A toothed belt lifts a knife arm, and this post carries the belt's upper pulley on a sliding tension plate. Measured outward from the plate's face along the pulley's axis, the belt runs at 63 mm and the pulley's 28 mm sleeve begins at 49 mm, held by an M8 screw that reaches 12 mm past it; two M5 jack screws, parallel to the belt and 14 mm to either side of the axis, pull on the post at 42 mm. The belt's two strands together pull with up to 2 kN toward the lower pulley, guide rails and their seats leave 42 mm of width, and 60 posts are made a year for a closed but warm and greasy column.

The pull acts 63 mm from the plate, so the post is a short cantilever until the jack screws take hold. I saw it 49 mm long from 40 × 20 mm flat bar. With the jacks slack, the root sees 126 N m on a modulus of 2,667 mm³, or 47 MPa. With the jacks tight, only 21 mm of lever is left beyond them.

The 40 mm width holds both jack threads, which run right through the 20 mm thickness, and stays inside the rails. An M8 thread 22 mm deep enters the outer end, more than the screw needs. Between it and each jack thread 7.5 mm of metal remains.

The material is 304, which welds to the plate. The bar's rolled faces stay as they are; only the ends are sawn and three holes drilled and tapped in a jig.

CAD program (FreeCAD, mm):

```python
"""Idler post."""

import math
import FreeCAD as App
import Part
from FreeCAD import Vector

SPINE_Y = 4
JACK_SCREWS = [(-14, -42), (14, -42)]
BELT_Y = -63


def tan(degrees):
    return math.tan(math.radians(degrees))


def blind(d, z, depth):
    """A drilled hole with its point, on the axis, from z; a negative depth runs downward."""
    along = Vector(0, 0, depth)
    bore = Part.makeCylinder(d / 2, abs(depth), Vector(0, 0, z), along)
    point = Part.makeCone(d / 2, 0, d / 2 / tan(59), Vector(0, 0, z + depth), along)
    return bore.fuse(point)


length = SPINE_Y - 4 - BELT_Y - 14
part = Part.makeBox(40, 20, length, Vector(-20, -10, 0))
part = part.cut(blind(8, length, -22))
for x, y in JACK_SCREWS:
    part = part.cut(Part.makeCylinder(5 / 2, 20, Vector(x, -10, SPINE_Y - 4 - y), Vector(0, 1, 0)))

result = part
Part.show(result)
```
